- Keeps a lathe's swinging chuck guard on its journal.
- Datum: the spindle's axis, and the front end face of the journal.
- Journal: 200 mm outside, 149 mm inside. Four M6 screws, evenly spaced on a 184 mm circle, pass through it into the headstock, with their heads in front.
- Guard: a 3 mm plate with a 200.3 mm bore, turned by hand through 100°. It runs in the 3.4 mm between a shoulder and the datum face. The guard weighs about 2 kg, with its centre of mass about 45 mm in front of the plate.
- A 6 mm stop pin stands at a radius of 116 mm and reaches past the datum face.
- The spindle's flange, 146 mm across, turns in the middle. The chuck's back is 35.6 mm in front of the datum face.
- Chips and coolant reach it. Quantity: 300 a year.

The guard can turn on its journal but could also slide off the front, so the journal needs a rim that can be removed. A flat ring, laser-cut from 4 mm S235, is enough. It goes under the heads of the screws that are already there, through four 6.6 mm holes.

- **Outside, 220 mm:** it covers the guard's plate by almost 10 mm all round. The stop pin's inner side is at a radius of 113 mm, so the ring passes it with 3 mm to spare.
- **Bore, 156 mm:** this leaves 5 mm round the turning flange.
- **Load:** the guard's overhang tips its plate against the ring with only about 20 × 45 / 200 = 4.5 N.
- **Finish:** blackened. The guard's plate rubs on the ring's back, where paint would wear off and take up part of the 0.4 mm of play.

The model, in build123d:

```python
"""Guard ring."""

import math
from build123d import *

PLANES = {"X": Plane.YZ, "Y": Plane.XZ, "Z": Plane.XY}
ORIGIN = (0, 0)


def polar(r, angle, centre=(0, 0)):
    return centre[0] + r * math.cos(math.radians(angle)), centre[1] + r * math.sin(math.radians(angle))


CLEAR = {4: 4.5, 5: 5.5, 6: 6.6, 8: 9, 10: 11, 12: 13.5}
FLANGE_D = 146
GUARD_SEAT = 200
FRONT_COVER_SCREWS = [polar(92, 20 + 90 * k) for k in range(4)]


def disc(d, at=ORIGIN):
    return Face(Wire.make_circle(d / 2, Plane((*at, 0))))


def bordered(*edges):
    """A face inside lines (two points each) and arcs (three)."""
    return Face(Wire([Edge.make_line(*e) if len(e) == 2 else Edge.make_three_point_arc(*e) for e in edges if math.dist(e[0], e[-1]) > 1e-6]))


def face_of(outline):
    if isinstance(outline, Face):
        return outline
    corners = []
    for before, point, after in zip(outline[-1:] + outline[:-1], outline, outline[1:] + outline[:1]):
        here, r = Vector(*point[:2]), sum(point[2:])
        a, b = (Vector(*before[:2]) - here).normalized(), (Vector(*after[:2]) - here).normalized()
        half = math.radians(a.get_angle(b)) / 2
        arc = [a * (r / math.tan(half)), (a + b).normalized() * (r / math.sin(half) - r), b * (r / math.tan(half))] if r else [Vector()]
        corners.append([tuple(here + v)[:2] for v in arc])
    return bordered(*[edge for this, then in zip(corners, corners[1:] + corners[:1]) for edge in (this, (this[-1], then[0]))])


def prism(axis, outline, a, b, mode=Mode.ADD, at=(ORIGIN,)):
    """Extrudes an outline, or copies of it, from a to b along an axis."""
    plane, sense = PLANES[axis], -1 if axis == "Y" else 1
    with BuildSketch(plane.offset(sense * a)) as sketch:
        with Locations(*at):
            add(face_of(outline))
    extrude(sketch.sketch, amount=abs(b - a), dir=plane.z_dir * math.copysign(1, sense * (b - a)), mode=mode)


def cut(axis, outline, a, b, at=(ORIGIN,)):
    prism(axis, outline, a, b, Mode.SUBTRACT, at)


def holes(axis, d, points, a, b):
    cut(axis, disc(d), a, b, points)


def flat(axis, outline, a, b, *drilled):
    """A flat piece with rows of holes, each a diameter and its places."""
    with BuildPart() as piece:
        prism(axis, outline, a, b)
        for d, points in drilled:
            holes(axis, d, points, a, b)
    return piece.part


result = flat('Z', disc(GUARD_SEAT + 20), 0, 4, (FLANGE_D + 10, [ORIGIN]), (CLEAR[6], FRONT_COVER_SCREWS))
```
